On our six-rotor drone each motor sits on a 5 mm plate at the end of an arm. Under that plate runs an upright web, 5 mm thick. We need a part that crosses the web beneath the motor and keeps the plate flat and square to it.

Datum: the motor's axis, at the plate's underside. Across the arm the plate has a slot 22.6 x 5.2 mm in the centre, and an open notch at each end, from 52.2 mm out to its edge at 58.5. It has M4 holes 43 mm to each side, whose screws reach 23.3 mm from the plate's top and must find a thread in your part. The web has a slot 5.2 mm wide, open at the top and 23.25 mm deep; it is 45.5 mm deep in all.

The motor pulls up with 78 N. The parts live outdoors, and 180 are needed a year.

Flatness calls for depth under the plate, and the web's slot fits a 5 mm sheet. So the rib is 5 mm birch plywood on edge, laser-cut and sealed against the weather, 117 mm long to reach both ends of the plate.

It is as deep as the web, 45.5 mm. A slot 22.75 mm deep and 5.2 mm wide, from below, straddles the web. Its cheeks stop the plate from rocking about the arm, and the rib ends level with the web's lower edge. Lead-ins of 0.5 mm help it drop in.

A 22 mm tab in the centre and a 6 mm tab at each end locate it in the plate. At 43 mm to each side, a T-shaped trap holds a square nut, since a screw driven into a 5 mm edge would split it.

Stress is low: even with a quarter of the thrust on each screw, 19.5 × 43 N mm on the 27.75 mm left at the centre gives 1.3 MPa. The lower corners can therefore go, with 35 mm radii.

CAD program (FreeCAD, mm):

```python
"""Cross rib, drawn flat, as it lies on the laser: x runs across the arm, y up from the plate's underside.

The motor's axis is at x = 0, z = SHEET / 2.
"""

import FreeCAD as App
import Part
from FreeCAD import Vector

SHEET = 5  # each lot is gauged, and this size set to it
PLAY = 0.2  # the half lap is this much wider than the web
LEAD_IN = 0.5  # chamfer on the tabs and the half lap
TAB = 22
EDGE_TAB = 6  # tabs in the open notches at the plate's ends
FRAME_SCREW = 25
CAPTIVE_T = 0.8
SPRING_T = 0.9
NUT_AF, NUT_H = 7, 3.2  # the square nut, DIN 557 form
NUT_GRIP = 0.2  # each lot of nuts is gauged and pressed in, so that none shifts before its screw comes
TRAP_W, TRAP_H = NUT_AF - NUT_GRIP, NUT_H
TRAP_SLOT = 4.2
TRAP_GRIP = 18.5  # from the wood under the screw's washer to the nut
TIP_ROOM = 0.7  # beyond the screw's tip; the slot runs on past the nut so that a stock screw fits
SCREW_REACH = FRAME_SCREW - SPRING_T - CAPTIVE_T
LOBE = 58.5  # from the motor's axis to each end of the plate
LOBE_SCREW = 43
RIB_DEPTH = 45.5  # also the web's depth under the motor
NOSE_RADIUS = 35
LAP_DEPTH = RIB_DEPTH / 2


def cut_out(points):
    """A piece of the sheet with this outline."""
    outline = [Vector(x, y, 0) for x, y in points]
    return Part.Face(Part.makePolygon(outline + outline[:1])).extrude(Vector(0, 0, SHEET))


def tab(length, height=SHEET):
    """A tab that stands on y = 0, with a lead-in at both corners."""
    x = length / 2
    return cut_out([
        (-x, 0),
        (x, 0),
        (x, height - LEAD_IN),
        (x - LEAD_IN, height),
        (-x + LEAD_IN, height),
        (-x, height - LEAD_IN),
    ])


def nut_trap(clamped=SHEET):
    """A T-slot that runs down from an edge at y = 0, for a frame screw through so much wood above that edge."""
    depth = SCREW_REACH - clamped + TIP_ROOM
    slot = Part.makeBox(TRAP_SLOT, depth, SHEET, Vector(-TRAP_SLOT / 2, -depth, 0))
    nut = Part.makeBox(TRAP_W, TRAP_H, SHEET, Vector(-TRAP_W / 2, clamped - TRAP_GRIP - TRAP_H, 0))
    return slot.fuse(nut)


def half_lap(depth):
    """A slot for a crossing sheet that runs down from an edge at y = 0, with a lead-in at its mouth."""
    x = (SHEET + PLAY) / 2
    return cut_out([
        (-x - LEAD_IN, 0),
        (-x, -LEAD_IN),
        (-x, -depth),
        (x, -depth),
        (x, -LEAD_IN),
        (x + LEAD_IN, 0),
    ])


rib = Part.makeBox(2 * LOBE, RIB_DEPTH, SHEET, Vector(-LOBE, -RIB_DEPTH, 0))
nose = [
    e for e in rib.Edges
    if abs(e.CenterOfMass.y + RIB_DEPTH) < 1e-3 and abs(e.CenterOfMass.z - SHEET / 2) < 1e-3
]
rib = rib.makeFillet(NOSE_RADIUS, nose)

tabs = [tab(TAB)]
traps = []
for side in (-1, 1):
    tabs.append(tab(EDGE_TAB).translated(Vector(side * (LOBE - EDGE_TAB / 2), 0, 0)))
    traps.append(nut_trap().translated(Vector(side * LOBE_SCREW, 0, 0)))
rib = rib.multiFuse(tabs).removeSplitter()

lap = half_lap(RIB_DEPTH - LAP_DEPTH)
lap.Placement = App.Placement(Vector(0, -RIB_DEPTH, 0), App.Rotation(Vector(0, 0, 1), 180))
rib = rib.cut(traps + [lap]).removeSplitter()

result = rib
Part.show(result)
```
